Rinse water leaving a wafer dryer's bowl must pass a resistivity probe before it goes to drain, and broken wafers must be caught. The datum is the middle of the box's underside, x right, y to the rear.

- Inlet at the front: a cemented PVC hose spigot, 25.4 outside, at x −35, 73.7 high.
- Outlet at the rear: a 42.2 pipe at x 30, 34 high, pushed 18 into a rubber grommet that needs a bore of 56, 14 deep. The pipe may lie 2.4 off centre.
- Probe from the rear: G1/2, reaching 57.5 in. It must stay under water during the rinse, and the water round it must renew itself within 2 s.
- Flow 5.7 to 7.6 l/min, with exhaust gas on the same way out.
- M4 screws from below at (±58, ±38).
- Room: 75 to either side.
- Screen and probe serviced without removing the box; 300 a year.

The probe wants standing water and the outlet wants none, so I divide the box with a weir. Water falls through a screen into the probe's well, rises to a level of 36 and runs over into the outlet's well. The probe's port ends at 32.5, so it stays covered. The well holds about 64 ml, which 5.7 l/min replaces in 0.7 s.

Over a weir 58 long, 7.6 l/min stands about 11 high. That is 47 in all, under the screen's ledge at 59.

I mill it from a PVC block, 130 × 90 × 95, which takes solvent cement at the inlet and needs no mould. Walls are 10, but the rear is 16, because it holds the grommet's seat and the probe's thread. Behind the grommet the way is 47 wide, which gives the pipe its 2.4. Inner corners have a radius of 10.5, leaving solid corners for M4 threads below and, for a removable lid, above.

The model, in build123d:

```python
"""Drain box. Water falls through the screen into the probe's well and runs over a weir to the outlet."""

import math
from build123d import *

TILT = 10
SIN, COS, TAN = (f(math.radians(TILT)) for f in (math.sin, math.cos, math.tan))
PITCH = {3: 0.5, 4: 0.7, 5: 0.8, 6: 1, 8: 1.25, 10: 1, 12: 1.75, 16: 1.5, 20: 1.5, 13.16: 1.337, 20.96: 1.814}
G14, G12 = 13.16, 20.96  # pipe threads G1/4 and G1/2, ISO 228
BREAK = 1
OUTLET_R = 147
OUTLET_D = 25.4
DECK_DROP = 284
BASE_T = 10
BOX_AT, BOX_L, BOX_W, BOX_H, BOX_WALL, BOX_REAR = (35, 380), 130, 90, 95, 10, 16
LEDGE_H, LEDGE_W, WEIR_H, WEIR_X, WEIR_T, BOX_R = 59, 3, 36, -5, 6, 10.5
BOX_SCREWS = [(x, y) for x in (-58, 58) for y in (-38, 38)]
BOX_OUTLET = (30, 34)
BOX_PROBE = (-32, 22)
BOX_SOCKET = 14
BOX_TAP = 10
HOSE_BEND_Z = -320
HOSE_H = DECK_DROP + HOSE_BEND_Z * SIN - OUTLET_R * COS
PIPE_D = 42.2
GROMMET_D = 56
BRANCH_FLOAT = 2.4
Y = Vector(0, 1, 0)
Z = Vector(0, 0, 1)
ON_BASE = (Align.CENTER, Align.CENTER, Align.MIN)
CUT = Mode.SUBTRACT


def at_z(points, z):
    return [(x, y, z) for x, y in points]


def boss(points, along, diameter, length, mode=Mode.ADD):
    with Locations(*[Plane(Vector(p), z_dir=along) for p in points]):
        Cylinder(diameter / 2, length, align=ON_BASE, mode=mode)


def drill(points, along, diameter, depth):
    boss(points, along, diameter, depth, CUT)


def core(size):
    """The drill for a thread."""
    return {G14: 11.8, G12: 19}.get(size, round(size - PITCH[size], 1))


def tap(points, along, size, depth):
    """Blind tapped holes: the thread, and the core hole two pitches further."""
    drill(points, along, size, depth)
    drill(points, along, core(size), depth + 2 * PITCH[size])


def lead_in(points, along, diameter, width=BREAK, angle=90):
    """Chamfers the mouths of holes."""
    with Locations(*[Plane(Vector(p), z_dir=along) for p in points]):
        Cone(diameter / 2 + width, diameter / 2 - width, 2 * width / math.tan(math.radians(angle / 2)), align=ON_BASE, mode=CUT)


def outline(points):
    """A face through corners (x, y) or (x, y, radius)."""
    face = Face(Wire.make_polygon([p[:2] for p in points]))
    for x, y, *radius in points:
        if radius:
            face = face.fillet_2d(radius[0], [face.vertices().sort_by_distance((x, y, 0))[0]])
    return face


def oblong(x, y, width, length, *radius):
    return outline([(x + sx * width / 2, y + sy * length / 2, *radius) for sx, sy in ((-1, -1), (1, -1), (1, 1), (-1, 1))])


def prism(face, start, end, plane=Plane.XY, mode=Mode.ADD):
    """A sketch on a plane, extruded between two distances from it."""
    extrude(plane.offset(start) * face, abs(end - start), dir=plane.z_dir * math.copysign(1, end - start), mode=mode)


BOX_ROOM = (0, (BOX_WALL - BOX_REAR) / 2, BOX_L - 2 * BOX_WALL, BOX_W - BOX_WALL - BOX_REAR)
BOX_SUMP = (*BOX_ROOM[:2], BOX_ROOM[2] - 2 * LEDGE_W, BOX_ROOM[3] - 2 * LEDGE_W)
BOX_WELLS = [((a + b) / 2, BOX_SUMP[1], b - a, BOX_SUMP[3]) for a, b in ((-BOX_SUMP[2] / 2, WEIR_X - WEIR_T / 2), (WEIR_X + WEIR_T / 2, BOX_SUMP[2] / 2))]
INLET_MOUTH, OUTLET_MOUTH, PROBE_MOUTH = (-BOX_AT[0], -BOX_W / 2, HOSE_H - BASE_T), (BOX_OUTLET[0], BOX_W / 2, BOX_OUTLET[1]), (BOX_PROBE[0], BOX_W / 2, BOX_PROBE[1])
INLET_SEAT, OUTLET_SEAT, OUTLET_WAY = (OUTLET_D + 0.1, BOX_WALL + LEDGE_W), (GROMMET_D, BOX_SOCKET), (PIPE_D + 2 * BRANCH_FLOAT, 2 * BOX_REAR)  # diameter, depth

with BuildPart() as p:
    prism(oblong(0, 0, BOX_L, BOX_W, 2), 0, BOX_H)
    prism(oblong(*BOX_ROOM, BOX_R), LEDGE_H, BOX_H, mode=CUT)
    prism(oblong(*BOX_SUMP, BOX_R), WEIR_H, LEDGE_H, mode=CUT)
    for well in BOX_WELLS:
        prism(oblong(*well, BOX_R), BOX_WALL, WEIR_H, mode=CUT)
    drill([INLET_MOUTH], Y, *INLET_SEAT)
    drill([OUTLET_MOUTH], -Y, *OUTLET_SEAT)
    lead_in([OUTLET_MOUTH], -Y, OUTLET_SEAT[0])
    drill([OUTLET_MOUTH], -Y, *OUTLET_WAY)
    drill([PROBE_MOUTH], -Y, G12, 2 * BOX_REAR)
    tap(BOX_SCREWS, Z, 4, BOX_TAP)
    tap(at_z(BOX_SCREWS, BOX_H), -Z, 4, BOX_TAP)

result = p.part
```
